Design the heated floor of a liquid cooler.

- Chip: 34 x 44 mm, 700 W, pressed on with 300 N through a thermal film whose top is at z −3. Heated face under 78 °C.
- Cover above: rim at z −1.5, 3 mm wide round a room 46 x 43.7 with corners of 3.5. The rim must be sealed for good.
- Slotted plate in that room: underside at z 2.85, fixed to the cover except over openings up to 11.75 wide. It may serve as an anchor.
- Flow: 1.1 l/min of water with 25% glycol at 45 °C enters over the middle (y 0) and leaves through slots at y ±19.4.
- Pressure: 10 bar proof.
- Surrounding frame: opening 52.6 x 50.3.
- No aluminium, zinc or plain steel may be wetted.
- 20,000 pieces a year.

The coolant warms by about 10 K, which leaves 23 K for the metal and its surface. Copper with skived fins does it: 57 fins of 0.25 at 0.6 pitch, 3.8 high and 43 long. They give 18,300 mm² of wall in the gaps, and a drop of about 11 K. The floor under them is 2 mm thick and adds 2.4 K, so the heated face comes to about 68 °C.

Gaps of 0.35 stay open when the fin tips are brazed to the plate above. That braze matters: a free 2 mm floor would see about 150 MPa at 10 bar, while the widest untied span, 11.75 mm, sees 17.

The tips end at z 2.8, leaving 0.05 for filler. The outline matches the cover's rim. A floor raised by 0.5 centres the piece in the room with 0.05 play, and nothing beside the fins stands above their root, so the skiving blade runs clear. Being symmetric, it fits either way round.

CAD program (CadQuery, mm):

```python
"""Base."""

import cadquery as cq

CHIP_FACE, SEAM, ROOT = -3, -1.5, -1  # underside of the base, its braze land, and foot of the fins

FIN, FIN_PITCH, FIN_H, FIN_L, FINS = 0.25, 0.6, 3.8, 43, 57  # to 0.5 from the die's ends; gaps of 0.35 stay open when the tips are brazed
ROOM_L, ROOM_W, ROOM_R, LAND = 46, 43.7, 3.5, 3  # oblong, so that neither base nor jet plate goes in crosswise
SPIGOT_PLAY = 0.05  # round the base's raised floor, which centres it in the room


def fin_room(gap, foot, top):
    """A plate with the outline of the fin room, at a gap outside it."""
    return (
        cq.Workplane("XY", origin=(0, 0, foot))
        .rect(ROOM_L + 2 * gap, ROOM_W + 2 * gap)
        .extrude(top - foot)
        .edges("|Z")
        .fillet(ROOM_R + gap)
    )


fins = (
    cq.Workplane("XY", origin=(0, 0, ROOT))
    .rarray(FIN_PITCH, 1, FINS, 1)
    .rect(FIN, FIN_L)
    .extrude(FIN_H)
)

base = (
    fin_room(LAND, CHIP_FACE, SEAM)
    .union(fin_room(-SPIGOT_PLAY, SEAM, ROOT))
    .union(fins)
)

result = base
```
